- Carries a small navigation camera at the front of a greenhouse robot and joins the three strips that hold it up.
- Datum: the lens axis; x to the side, y up.
- Behind the plate: two struts, 19 wide, with M5 bolts at (±31, -26). In front: a stay, 15 wide, with an M5 bolt at (0, -36).
- In front: the camera's hood, 80 wide, from y = -15 to 21. It takes 2.9 mm self-tapping screws from behind at (±13, 11).
- The camera's 4 mm lead leaves backward at (0, -9). It has a moulded plug, far larger than the lead, that cannot be taken off.
- Load: branches push on the hood with up to 50 N. The view must not shift.
- Outdoors, wet.
- Only 60 a year.

The lead's plug decides the main feature. A hole would have to pass the whole plug, so the plate has a 6 mm notch, open at the top, and the lead is laid in sideways. The hood then covers it from the front.

Three bolts at the corners of a triangle fix the plate, so it cannot turn on any one of them. It is 3 mm 5052. A 50 N push at the hood's top edge, 47 mm above the strut bolts, gives about 23 MPa across their holes. 5052-H32 yields at about 190 MPa, so the plate takes no lasting bend. The sum leaves out the give of the three strips, which also moves the view while a branch pushes and must be checked with them.

The outline is 78 × 72 mm with 3 mm corners. Its upper part lies behind the 80 mm hood and ends 2 mm below the hood's top. The bolts have 5.5 mm holes and the hood's screws 3.4 mm. Nothing fastens near the bottom corners, so there are no holes there.

The plate is flat, so the laser makes it in one step, and bare 5052 stands the wet.

The model, in CadQuery:

```python
"""Camera plate. Lies in the XY plane: y is the height over the lens, +z is forward."""

import cadquery as cq

THICK = 3.04
M5_HOLE = 5.5
CAMERA_Z = 529
CAMERA_PLATE, CAMERA_PLATE_Z = (78, 72), 476
STRUT_TOP = (31, 503)
STAY_BOLT_Z = 493
HOOD_SCREWS = [(-13, 11), (13, 11)]
CAMERA_LEAD_Z = CAMERA_Z - 9
CAMERA_NOTCH = 6
SIDES = (1, -1)

notch_y = CAMERA_PLATE[1] / 2
notch_length = 2 * (notch_y - (CAMERA_LEAD_Z - CAMERA_Z)) + CAMERA_NOTCH

plate = (
    cq.Workplane("XY", origin=(0, CAMERA_PLATE_Z + CAMERA_PLATE[1] / 2 - CAMERA_Z, 0))
    .rect(*CAMERA_PLATE)
    .extrude(THICK)
    .edges("|Z")
    .fillet(3)
    .faces(">Z")
    .workplane(origin=(0, 0, 0))
    .pushPoints([(s * STRUT_TOP[0], STRUT_TOP[1] - CAMERA_Z) for s in SIDES] + [(0, STAY_BOLT_Z - CAMERA_Z)])
    .hole(M5_HOLE)
    .pushPoints(HOOD_SCREWS)
    .hole(3.4)
    .pushPoints([(0, notch_y)])
    .slot2D(notch_length, CAMERA_NOTCH, 90)
    .cutThruAll()
)

result = plate
```
